- This bar ties two seat rails together and is the bearing for a swivelling hook that holds the seat down on a bleacher plank.
- Rails: flat inner faces 386 mm apart, top faces 32 mm above the plank. A cloth seat sags from above, so nothing may stand higher than the rails.
- Hook: an 8 mm painted steel stem passes through fore and aft at mid-length, 8 mm below the rails' top. Washers of 16 mm outer diameter rub on the front and rear, pressed by a spring.
- When stowed, the hook's leg passes underneath, its top 11.6 mm above the plank.
- Worst load: 490 N down, at mid-length and 26 mm ahead of the bar's centre.
- Rain; painted after welding.
- Annual need: 60,000.

The washers need flat faces front and rear, so I use square tube, 16 x 16 x 1.2 mm in S355 steel. With the stem's axis 8 mm below the rails' top, the bar is flush with them, and it clears the stowed leg by 4.4 mm.

Even if the welded ends gave no fixity, 490 N at mid-span would bend it to 490 x 386 / 4 / 297 = 159 MPa at the stem hole. The hole lies at mid-height of the walls, where it takes little from the bending strength.

The hook's load hangs ahead of the bar, so the stem levers on the two walls. The front one carries about 1,100 N on 8 x 1.2 mm, or 115 MPa.

The hole is 8.5 mm, which leaves room for paint on both pieces. The tube is sawn to 386 mm and drilled through both walls in one pass. A 4 mm hole underneath lets out welding gas and later water.

The part in CadQuery (millimetres):

```python
"""Cross bar. The hook's stem turns in its front and rear walls."""

import cadquery as cq

TUBE = 22  # square tube of rails and uprights
WALL = 1.2
RAIL_X = 204
DRAIN_D = 4
CROSS_DRAIN = 150
CROSS_W = 16
CROSS_R = 1.5
SPAN = 2 * RAIL_X - TUBE
HOOK_HOLE = 8.5


def square_bar(size, radius):
    return cq.Workplane("XY").box(SPAN, size, size).edges("|X").fillet(radius)


bar = square_bar(CROSS_W, CROSS_R).cut(square_bar(CROSS_W - 2 * WALL, CROSS_R - WALL))

hook_hole = cq.Workplane("XZ").circle(HOOK_HOLE / 2).extrude(CROSS_W, both=True)
drain = cq.Workplane("XY").center(CROSS_DRAIN, 0).circle(DRAIN_D / 2).extrude(-CROSS_W)

result = bar.cut(hook_hole).cut(drain)
```
